Design the tube that joins a drone's folding hinge to its motor pod. Measured from the floor of the hinge socket, that socket is 43 mm deep, bored 35.2 mm for a bonded joint, with M3 screws at 22 mm on top and underneath. The pod's clamp socket has the same bore, runs from 301 to 333 mm, and has one M3 screw on top at 316 mm. A sprung cradle grips a 35 mm outside diameter at 289 mm in transport. The rotor axis stands at 406 mm and lifts with up to 139 N. Two 4 mm power leads and a 2 mm signal lead run inside, laid in waves for slack. The tube works outdoors in spray; 1,200 are needed a year, and cost matters more than the last grams.

Sockets and cradle settle the 35 mm diameter and the 333 mm length. Wall and material are left to choose.

I take 6061-T6 with a 1.5 mm wall, sawn from stock and drilled in a jig. Carbon tube would be lighter, but it costs several times as much. This one weighs about 142 g.

Bending is greatest near the hinge. At the two screw holes the load gives 139 N × 0.384 m = 53 N m. The section there, less both holes, has a modulus of about 1,110 mm³, so the stress is 48 MPa against a yield of about 275 MPa. From the socket's mouth to the rotor the arm bends by about 1.5 mm.

The 32 mm bore leaves room for the leads' waves. Three 3.3 mm holes take the screw tips, which set the tube's angle and stop it from pulling out if a bond or clamp lets go.

CAD program (OpenSCAD, mm):

```openscad
// Outer tube. It runs along z from the floor of the hinge socket, z = 0, toward the motor pod; its -x is up on the drone.

$fn = 96;
eps = 1;

ROTOR_R = 845;
FOLD_R = 420;  // butt faces of the arm hinges
TUBE_WALL = 1.5;
OUTER_D = 35;
OUTER_SEAT = 19;
HINGE_SCREW_AT = [-55, 41];
HINGE_SCREWS = [4, 3];
POD_SEAT = -73;
POD_CROSS_X = -90;

OUTER_L = ROTOR_R + POD_SEAT - FOLD_R - OUTER_SEAT;

// Takes the tip of a screw that clocks the tube and keeps it from pulling out.
module tube_hole(d, z, angle, screw) {
    rotate([0, 0, angle])
        translate([d / 2 + eps, 0, z])
            rotate([0, -90, 0])
                cylinder(d = screw + 0.3, h = TUBE_WALL + 0.5 + eps);
}

difference() {
    linear_extrude(OUTER_L)
        difference() {
            circle(d = OUTER_D);
            circle(d = OUTER_D - 2 * TUBE_WALL);
        }

    tube_hole(OUTER_D, OUTER_L + POD_CROSS_X - POD_SEAT, 180, 3);
    for (a = [0, 180])
        tube_hole(OUTER_D, HINGE_SCREW_AT[1] - OUTER_SEAT, a, HINGE_SCREWS[1]);
}
```
